Four rotor tubes, 40 mm across, meet at right angles in a clamp, and this is its upper half. Measured from the centre and the plane of the tube axes, the tubes begin at 32 mm and each lifts up to 357 N at 580 mm. The lower half has M5 threads at 45 mm along each tube and 26 mm to either side. Four M8 screws from above, on an 80 mm circle midway between the tubes, hold the clamp to the joint below. On a top face 26 mm up sit a dome of 146 mm inside diameter, with M5 screws at 58 mm along and 26 mm aside, and a power unit with four M3 screws on a 70 mm circle, 22.5° from the tubes. Power cables rise through the middle. Twenty a year.

Each tube bends at the hub's edge with 357 N × 0.51 m = 182 N·m, and tries to pry the two halves apart. The cap has to be stiff, with screws close to each tube.

It is milled from 6061 plate in two set-ups, which suits 20 a year and keeps the four half-bores in one plane. The face stops 0.25 mm above the tube axes, so the screws squeeze the tubes before the halves can touch.

The plan is a cross with arms 64 mm wide inside a 144 mm circle. That leaves metal beside each tube for the screws and removes the unused corners. The inner corners have 12 mm fillets, which also back the M8 holes. A 60 mm opening passes the cables.

Above each tube 6 mm of metal remains. The M3 holes are only 8.5 mm deep, so that they stop short of the tube bores.

CAD program (FreeCAD, mm):

```python
"""Hub cap. The tubes run along x and y; z is measured from the pivot of the joint below, 78 mm under the tube axes."""

import math
import FreeCAD as App
import Part
from FreeCAD import Vector

JOINT_PCD = 80
TUBE_Z = 78
TUBE_D = 40
HUB_D, HUB_ARM, HUB_BORE, HUB_FILLET, HUB_GAP, HUB_TOP = 144, 64, 60, 12, 0.5, 104
HUB_SCREW_X = 45
DOME_SCREW_X = 58
HUB_SCREW_Y = 26
STACK_R = 35
STACK_TURN = 22.5
O, Y, Z = Vector(0, 0, 0), Vector(0, 1, 0), Vector(0, 0, 1)
SIDES = (1, -1)


def circle_of(diameter, count, start=0):
    return [App.Rotation(Z, start + 360 * k / count).multVec(Vector(diameter / 2, 0, 0)) for k in range(count)]


def holes(shape, diameter, depth, points, top=HUB_TOP):
    return shape.cut([Part.makeCylinder(diameter / 2, depth, p + Z * (top - depth)) for p in points])


HUB_SCREWS, DOME_SCREWS = [[App.Rotation(Z, 90 * k).multVec(Vector(x, side * HUB_SCREW_Y, 0)) for k in range(4) for side in SIDES] for x in (HUB_SCREW_X, DOME_SCREW_X)]
STACK_SCREWS = circle_of(2 * STACK_R, 4, STACK_TURN)


def hub_plan():
    radius, half = HUB_D / 2, HUB_ARM / 2
    end = math.sqrt(radius**2 - half**2)
    centre = half + HUB_FILLET
    middle = centre - HUB_FILLET * math.sqrt(0.5)
    quarter = [
        Part.Arc(Vector(end, -half, 0), Vector(radius, 0, 0), Vector(end, half, 0)).toShape(),
        Part.LineSegment(Vector(end, half, 0), Vector(centre, half, 0)).toShape(),
        Part.Arc(Vector(centre, half, 0), Vector(middle, middle, 0), Vector(half, centre, 0)).toShape(),
        Part.LineSegment(Vector(half, centre, 0), Vector(half, end, 0)).toShape(),
    ]
    return Part.Face(Part.Wire([edge.rotated(O, Z, 90 * k) for k in range(4) for edge in quarter]))


def hub_half(bottom, top):
    part = hub_plan().translated(Z * bottom).extrude(Z * (top - bottom))
    part = holes(part, HUB_BORE, top - bottom, [O], top)
    tube = Part.makeCylinder(TUBE_D / 2, 2 * HUB_D, Z * -HUB_D).rotated(O, Y, 90).translated(Z * TUBE_Z)
    for angle in (0, 90):
        part = part.cut(tube.rotated(O, Z, angle))
    return holes(part, 8.5, top - bottom, circle_of(JOINT_PCD, 4, 45), top)


part = hub_half(TUBE_Z + HUB_GAP / 2, HUB_TOP)
part = holes(part, 5.5, HUB_TOP, HUB_SCREWS)
part = holes(part, 5, 11, DOME_SCREWS)
part = holes(part, 4.2, 14, DOME_SCREWS)
part = holes(part, 3, 7, STACK_SCREWS)
part = holes(part, 2.5, 8.5, STACK_SCREWS)

result = part.removeSplitter()
Part.show(result)
```
